Datum: centre of the ankle's hinge; x outward, y rearward, z up, in mm. This body is the shin's end of the joint and holds its oil. A 30-wide base turns 17° each way between two bushes (15 outside, 1 flange, 0.2 end play) and lands on the underside at z 15. Pistons of 20 run upright at y ±21, crowns up to z 40.6. Stepped valves (8, 8.5, 12, 14) enter from +x at y ±13, z 50. Three 4 x 6 check valves feed cylinders and gallery. A 14 compensator piston stands at x −4.5, over an M16 x 1 cap. A load cell sits at z 63: 44 spigot, M5 at ±14, ±23.5. Boards screw to the rear, y 34, and to the side, x 25. The cover grips x ±25 and y −35. Pressure: 248 bar in use, 325 at relief. 1,200 a year.

Cylinders, valves and hinge have to stay in line under 325 bar, so they share one block. It is milled from 7075-T6, then hard anodised to 30 µm and honed so that the seals run on a hard bore.

Every oil way is a straight hole: valves from the side, gallery from the front, bleed ports from the top, and the valves' ports up through the cylinders. 

Below z 37 the front cylinder stands free with a 4 mm wall. The rear one has only 2.5 mm to the recess behind its board. Taken as a hole near a flat edge, that is 4 x 32.5 x 10² / (12.5² − 10²) = 231 MPa, about half of the alloy's yield. The bores end in a 2 mm corner radius at z 41, and 30° mouths lead the seals in.

Two ears, 8.9 mm thick and rounded to 12 mm radius, carry the bushes, with 2 mm radii where they meet the underside.

CAD program (CadQuery, mm):

```python
"""Cylinder body."""

import math
import cadquery as cq

CAM_ARM = 21
STORE_ROOM, STORE_RESERVE = 3.5, 4.5  # the compensator's travel as the oil warms, and as it cools or is lost
LUG_HALF = 15
BODY_BOTTOM = 15  # the cylinder body's underside
PRESS = 0.02
BODY_HALF, BODY_FRONT, BODY_REACH, BODY_TOP, WAIST_TOP = 25, 35, 34, 63, 37
BUSH_D = 15
BUSH_FLANGE_T = 1
END_PLAY = 0.2  # of the base between the bushes' flanges, before the ears are anodised
EAR_R, EAR_IN, EAR_ROOT_R = 12, LUG_HALF + BUSH_FLANGE_T + END_PLAY / 2, 2
BORE_D, LEAD_IN, ROOF, ROOF_R = 20, 0.45, 41, 2
VALVE_Y, VALVE_Z, OIL_PORT_Y, PORT_D, GALLERY_X, GALLERY_D = 13, 50, 14.5, 2, -7.5, 5
VALVE_BORES = [(14, 9.7), (12, 4.8), (8.5, -1.4), (8, GALLERY_X)]  # diameter, and the x that it reaches
VALVE_LEAD_INS = [(d, wider, x) for (d, _), wider, x in zip(VALVE_BORES, (0.3, 0.3, 0.2, 0.2), (BODY_HALF, *(x for _, x in VALVE_BORES)))]  # bore, widening a side, x of its mouth
COIL_EAR = 11
COIL_EAR_TURN = 50
CHECK_X = -5.5
CHECK_D = 4
CHECK_L = 6
CHECK_WAY_D = 2.5
STORE_X = -4.5
STORE_D = 14
STORE_PISTON_L = 6
STORE_CAP_L = 16
STORE_HEAD_D = 18
STORE_HEAD_T = 1.5
STORE_THREAD = 16
STORE_Z = BODY_BOTTOM + STORE_CAP_L + STORE_ROOM
STORE_ROOF = STORE_Z + STORE_PISTON_L + STORE_RESERVE
STORE_BORES = [(STORE_HEAD_D + 0.3, STORE_HEAD_T), (STORE_THREAD, 14), (STORE_THREAD - 1, 15.5), (STORE_D, STORE_ROOF - BODY_BOTTOM)]  # diameter, depth
SMALL_HOLE, SHELL_HOLE, COIL_HOLE = (2, 0.4, 3.8, 4.8), (2, 0.4, 5.8, 6.8), (3, 0.5, 7, 8)  # thread, pitch, tapped and drilled depth
FILL_THREAD, FILL_SEAT_D, FILL_SUNK, FILL_TAP, FILL_DRILL, GALLERY_END = 6, 11, 3.5, 6.5, 8, 22.5
BLEED_PORT = cq.Plane.named("XZ", (GALLERY_X, FILL_SUNK - BODY_FRONT, VALVE_Z))  # the screws' seats, looking out
FILL_PORT = cq.Plane.named("ZY", (-BODY_HALF, 0, VALVE_Z))
VENTS = [(7, -24.5), (7, 24.5)]
VENT_HOLE = (4, 0.7, 8.2, 9.4)
BODY_PLAN = [(BODY_HALF, -BODY_FRONT, 17), (BODY_HALF, 21, 10), (20.3, BODY_REACH, 1)]
WAIST_PLAN = [(14, -BODY_FRONT, 14), (14, -14.5, 6.5), (BODY_HALF + 5, -14.5, 0)]  # the front cylinder stands free below the manifold, which holds its roof
FLANK_POCKET, FLANK_DEPTH = [(-9, 23, 4.5), (26, 23, 4.5), (26, 39, 4.5), (-9, 39, 4.5)], 9
SPIGOT_D = 44
CELL_SCREWS = [(x, y) for x in (-14, 14) for y in (-23.5, 23.5)]
CELL_DOWEL_D = 3
CELL_DOWEL_Y = -27
CELL_DOWEL_DEPTH = 5
CELL_TAP = 9.8
CELL_DRILL = 12
GAUGE_ROOM = 4.5
GAUGE_WAY_W = 8
BACK = cq.Plane((0, BODY_REACH, (BODY_BOTTOM + BODY_TOP) / 2), (-1, 0, 0), (0, 1, 0))
SIDE = cq.Plane.named("YZ", (BODY_HALF, 0, 0))
BOARD_RELIEF = 0.5
SHELL_SCREWS = [(x, y) for x in (-15.2, 15.2) for y in (-19.5, 19.5)]
BOARD_SCREWS = [(x, y) for y in (-17.3, 17.3) for x in (-8.5, 8.5)]
ANGLE_SCREWS = [(-5, 13), (5, 13)]
WAYS = (-1, 1)  # front, rear


def rounded(corners, plane):
    """A closed outline through corners (x, y, radius), drawn on a workplane."""
    spots = [cq.Vector(x, y) for x, y, _ in corners]
    end = None
    for k, (here, (_, _, r)) in enumerate(zip(spots, corners)):
        back, on = (spots[k - 1] - here).normalized(), (spots[(k + 1) % len(spots)] - here).normalized()
        half = back.getAngle(on) / 2
        start = here + back * (r / math.tan(half))
        if end is None:
            plane = plane.moveTo(start.x, start.y)
        elif (start - end).Length > 1e-6:
            plane = plane.lineTo(start.x, start.y)
        end = here + on * (r / math.tan(half))
        if r:
            middle = here + (back + on).normalized() * (r / math.sin(half) - r)
            plane = plane.threePointArc((middle.x, middle.y), (end.x, end.y))
    return plane.close()


def mirrored(half):
    """The corners of the +x side, followed by those of the -x side."""
    return [*half, *((-c[0], *c[1:]) for c in reversed(half))]


def spun(corners):
    """A round piece from its section (radius, z)."""
    return cq.Workplane("XZ").polyline(corners).close().revolve(360, (0, 0), (0, 1)).val()


def blind(d, depth, point=140):
    """A drilled hole with its point, down from z = 0."""
    return spun([(0, 0), (d / 2, 0), (d / 2, -depth), (0, -depth - d / 2 / math.tan(math.radians(point / 2)))])


def lead_in(d, wider):
    """A 30 degree mouth for a seal, up from z = 0 into a bore."""
    return cq.Solid.makeCone(d / 2 + wider, d / 2, wider / math.tan(math.radians(30)))


def tapped(d, pitch, thread, drilled):
    """A blind tapped hole, down from z = 0."""
    core = (d - pitch) / 2
    return spun([(0, 0), (d / 2, 0), (d / 2, -thread), (core, -thread), (core, -drilled), (0, -drilled - core / math.tan(math.radians(70)))])


def placed(tool, places):
    """The tool at each point of a workplane."""
    return places.eachpoint(lambda loc: tool.moved(loc), True)


def ear_plan(side):
    return [(side * EAR_IN, -EAR_R, 2), (side * (BODY_HALF + 5), -EAR_R, 0), (side * (BODY_HALF + 5), EAR_R, 0), (side * EAR_IN, EAR_R, 2)]


def waist_plan():
    """What stands below the manifold."""
    return mirrored([*WAIST_PLAN, (BODY_HALF + 5, BODY_REACH + 5, 0)])


def board_relief():
    """A shallow cross behind the main board, which leaves its screws their seats."""
    return mirrored([(5.8, -20.8, 3.2), (5.8, -14.4, 1), (16.8, -14.4, 3.2), (16.8, 14.4, 3.2), (5.8, 14.4, 1), (5.8, 20.8, 3.2)])


body = (
    cq.Workplane("XY")
    .box(2 * (BODY_HALF + 8), BODY_FRONT + BODY_REACH, BODY_TOP - BODY_BOTTOM, centered=(True, False, False))
    .translate((0, -BODY_FRONT, BODY_BOTTOM))
)
for side in (1, -1):
    body = body.union(rounded(ear_plan(side), cq.Workplane("XY", origin=(0, 0, BODY_BOTTOM))).extrude(-BODY_BOTTOM - EAR_R))
body = body.edges(
    cq.selectors.BoxSelector((-BODY_HALF - 6, -EAR_R - 1, BODY_BOTTOM - 1), (BODY_HALF + 6, EAR_R + 1, BODY_BOTTOM + 1))
).fillet(EAR_ROOT_R)
body = body.intersect(rounded(mirrored(BODY_PLAN), cq.Workplane("XY")).extrude(BODY_TOP, both=True))
waist = cq.Workplane("XY", origin=(0, 0, WAIST_TOP)).rect(2 * BODY_HALF + 2, 2 * BODY_FRONT + 2).extrude(BODY_BOTTOM - WAIST_TOP)
waist = waist.cut(rounded(waist_plan(), cq.Workplane("XY", origin=(0, 0, WAIST_TOP))).extrude(BODY_BOTTOM - WAIST_TOP))
body = body.cut(waist)
# the ears' round ends
body = body.cut(
    cq.Workplane("YZ")
    .moveTo(-EAR_R, 0)
    .threePointArc((0, -EAR_R), (EAR_R, 0))
    .lineTo(EAR_R + 1, 0)
    .lineTo(EAR_R + 1, -EAR_R - 1)
    .lineTo(-EAR_R - 1, -EAR_R - 1)
    .lineTo(-EAR_R - 1, 0)
    .close()
    .extrude(BODY_HALF, both=True)
)
for side in (1, -1):
    body = body.cut(rounded(FLANK_POCKET, cq.Workplane("YZ", origin=(side * BODY_HALF, 0, 0))).extrude(-side * FLANK_DEPTH))
# seats of the bushes
body = body.cut(cq.Workplane("YZ").circle(BUSH_D / 2).extrude(BODY_HALF, both=True))

# the two cylinders, each with a port to its valve and a check valve from the gallery
for way in WAYS:
    mouth = (0, way * CAM_ARM, BODY_BOTTOM)
    body = body.cut(cq.Workplane("XY", origin=mouth).circle(BORE_D / 2).extrude(ROOF - BODY_BOTTOM).faces(">Z").edges().fillet(ROOF_R))
    body = body.cut(placed(lead_in(BORE_D, LEAD_IN), cq.Workplane("XY", origin=mouth)))
    body = body.cut(cq.Workplane("XY", origin=(0, way * OIL_PORT_Y, ROOF)).circle(PORT_D / 2).extrude(VALVE_Z - ROOF))
    check = (CHECK_X, way * CAM_ARM, ROOF)
    body = body.cut(cq.Workplane("XY", origin=check).circle(CHECK_D / 2).extrude(CHECK_L))
    body = body.cut(placed(blind(CHECK_WAY_D, VALVE_Z - ROOF, 118), cq.Workplane("YX", origin=check)))
    for d, x in VALVE_BORES:
        body = body.cut(cq.Workplane("YZ", origin=(x, way * VALVE_Y, VALVE_Z)).circle(d / 2).extrude(BODY_HALF - x))
    for d, wider, x in VALVE_LEAD_INS:
        body = body.cut(placed(lead_in(d, wider), cq.Workplane("ZY", origin=(x, way * VALVE_Y, VALVE_Z))))
    turn = math.radians(COIL_EAR_TURN)
    coil_screw = (-way * COIL_EAR * math.sin(turn), -COIL_EAR * math.cos(turn))
    body = body.cut(placed(tapped(*COIL_HOLE), cq.Workplane("YZ", origin=(BODY_HALF, way * VALVE_Y, VALVE_Z)).pushPoints([coil_screw])))

# the cylinders' bleed ports
top = (0, 0, BODY_TOP)
body = body.cut(placed(tapped(*VENT_HOLE), cq.Workplane("XY", origin=top).pushPoints(VENTS)))
body = body.cut(cq.Workplane("XY", origin=top).pushPoints(VENTS).circle(PORT_D / 2).extrude(-(BODY_TOP - ROOF + 1)))

# the gallery is drilled and bled from the front, and filled from the inner side through a third check valve
body = body.cut(cq.Workplane(BLEED_PORT).circle(FILL_SEAT_D / 2).extrude(FILL_SUNK))
body = body.cut(placed(blind(GALLERY_D, BODY_FRONT - FILL_SUNK + GALLERY_END), cq.Workplane(BLEED_PORT)))
for d, depth in ((GALLERY_D, FILL_DRILL), (CHECK_D, FILL_DRILL + CHECK_L), (CHECK_WAY_D, BODY_HALF + GALLERY_X)):
    body = body.cut(cq.Workplane(FILL_PORT).circle(d / 2).extrude(-depth))
for port in (BLEED_PORT, FILL_PORT):
    body = body.cut(cq.Workplane(port).circle(FILL_THREAD / 2).extrude(-FILL_TAP))  # M6

# the compensator's bore; the second step is tapped M16 x 1
for d, depth in STORE_BORES:
    body = body.cut(cq.Workplane("XY", origin=(STORE_X, 0, BODY_BOTTOM)).circle(d / 2).extrude(depth))
body = body.cut(placed(lead_in(STORE_D, LEAD_IN), cq.Workplane("XY", origin=(STORE_X, 0, BODY_BOTTOM + STORE_BORES[2][1]))))
body = body.cut(cq.Workplane("XY", origin=(GALLERY_X, 0, STORE_ROOF)).circle(PORT_D / 2).extrude(VALVE_Z - STORE_ROOF))

# seat of the transducer and room for the gauge board
body = body.cut(cq.Workplane("XY", origin=top).circle(SPIGOT_D / 2).extrude(-GAUGE_ROOM))
body = body.cut(cq.Workplane("XY", origin=top).center(0, BODY_REACH / 2).rect(GAUGE_WAY_W, BODY_REACH).extrude(-GAUGE_ROOM))
body = body.cut(placed(tapped(5, 0.8, CELL_TAP, CELL_DRILL), cq.Workplane("XY", origin=top).pushPoints(CELL_SCREWS)))
body = body.cut(placed(blind(CELL_DOWEL_D - PRESS, CELL_DOWEL_DEPTH), cq.Workplane("XY", origin=top).pushPoints([(0, CELL_DOWEL_Y)])))

# seats of the other boards and of the shell
body = body.cut(rounded(board_relief(), cq.Workplane(BACK)).extrude(-BOARD_RELIEF))
body = body.cut(placed(tapped(*SMALL_HOLE), cq.Workplane(BACK).pushPoints(BOARD_SCREWS)))
body = body.cut(placed(tapped(*SHELL_HOLE), cq.Workplane(BACK).pushPoints(SHELL_SCREWS)))
body = body.cut(placed(tapped(*SMALL_HOLE), cq.Workplane(SIDE).pushPoints(ANGLE_SCREWS)))

result = body
```
